Power electronics on a spraying drone sit in a compartment under the upper deck plate, which is 3 mm thick. Your part shuts the opening in that plate against hose water and pesticide, and comes off whenever an arm is changed.

Coordinates are x forward and y from the centre plane; the shape is symmetrical. The opening has the outline (256, 58), (191, 104), (140, 104), (96, 41), less 3 mm all round, with 6 mm corners. Six M3 screws go down into lugs under the plate at (261, ±42), (163, ±109) and (91, ±26). A foam gasket lies on the plate and is to be squeezed to 1 mm.

The tank's flat underside hangs 7 mm above the plate as far forward as x 108, and the rear screws are beneath it. Their heads are 3 mm high. No load but the gasket's. We build 4,000 aircraft a year, with one of these on each.

Height decides this part. Under the tank there are 7 mm: 1 for the gasket and 3 for the screw heads, so a 2 mm cover leaves 1 mm of air and a 3 mm one would touch.

A flat 2 mm lid could bow between screws, which are up to 119 mm apart, and let the foam go slack. I therefore mould it in PA6-GF30, stiffened with glass, and run a closed rib round the underside. The rib is 1.4 mm thick and 3 mm deep. It enters the opening by 2 mm with 1 mm of play at the sides, so it also finds the cover's place before the screws go in.

The rim overlaps the plate by about 15 mm at the ends and flanks, where the screws are, and by at least 6 mm along the slanting edges. That gives the foam an unbroken land. Holes are 3.4 mm. The tool opens straight, with no slides.

Foam alone wouldn't stop the cover 1 mm above the plate: the screws could crush it well below 1 mm beneath them and bow the lid between them. Each hole therefore has a pad round it on the underside, 1 mm high and 7 mm across, that lands on the plate. The foam must stay clear of the pads, so I ask the gasket's designer for 7.5 mm holes, which still leaves over 4 mm of foam between them and the opening.

CAD program (FreeCAD, mm):

```python
"""Compartment cover."""

import math
import FreeCAD as App
import Part
from FreeCAD import Vector

WALL = 2  # moulded covers
DRAFT = 1
CLEAR = {2: 2.4, 2.5: 2.9, 3: 3.4, 4: 4.5, 5: 5.5, 6: 6.2}  # clearance hole for each screw
BAY = [(256, 58), (191, 104), (140, 104), (96, 41)]
BAY_LID = [(268, 54), (180, 116), (143, 116), (84, 32)]
BAY_LID_SCREWS = [(x, side * y) for x, y in ((261, 42), (163, 109), (91, 26)) for side in (1, -1)]


def tan(angle):
    return math.tan(math.radians(angle))


def both_sides(half):
    return [*half, *((x, -y) for x, y in reversed(half))]


def outline(points, z, r, inset=0):
    """A closed polygon with rounded corners."""
    corners = [Vector(x, y, z) for x, y in points]  # counterclockwise
    normals = []  # inward normal of the side that leaves each corner
    for a, b in zip(corners, corners[1:] + corners[:1]):
        along = (b - a).normalize()
        normals.append(Vector(-along.y, along.x, 0))
    arcs = []
    for i, corner in enumerate(corners):
        n1, n2 = normals[i - 1], normals[i]
        centre = corner + (n1 + n2) * ((inset + r) / (1 + n1.dot(n2)))
        middle = (n1 + n2).normalize()
        arcs.append((centre - n1 * r, centre - middle * r, centre - n2 * r))
    edges = []
    for arc, following in zip(arcs, arcs[1:] + arcs[:1]):
        edges.append(Part.Arc(*arc).toShape())
        edges.append(Part.LineSegment(arc[2], following[0]).toShape())
    return Part.Face(Part.Wire(edges))


def prism(points, z0, z1, r, inset=0):
    """An outline extruded from z0 to z1."""
    return outline(points, z0, r, inset).extrude(Vector(0, 0, z1 - z0))


def bosses(spots, d, z0, z1, draft=DRAFT):
    """Round bosses, d across at z0."""
    height = abs(z1 - z0)
    direction = Vector(0, 0, 1 if z1 > z0 else -1)
    return [Part.makeCone(d / 2, d / 2 - height * tan(draft), height, Vector(x, y, z0), direction) for x, y in spots]


def holes(spots, d, z0, z1):
    return [Part.makeCylinder(d / 2, z1 - z0, Vector(x, y, z0)) for x, y in spots]


cover = prism(both_sides(BAY_LID), 0, WALL, r=6)
rim = prism(both_sides(BAY), 0, -3, r=5, inset=4)
rim = rim.cut(prism(both_sides(BAY), 0, -3, r=3.5, inset=5.4))
pads = bosses(BAY_LID_SCREWS, 7, 0, -1)  # pads that land on the plate and set the gasket's height
cover = cover.multiFuse([rim, *pads]).removeSplitter()
cover = cover.cut(holes(BAY_LID_SCREWS, CLEAR[3], -1, WALL)).removeSplitter()

result = cover
Part.show(result)
```
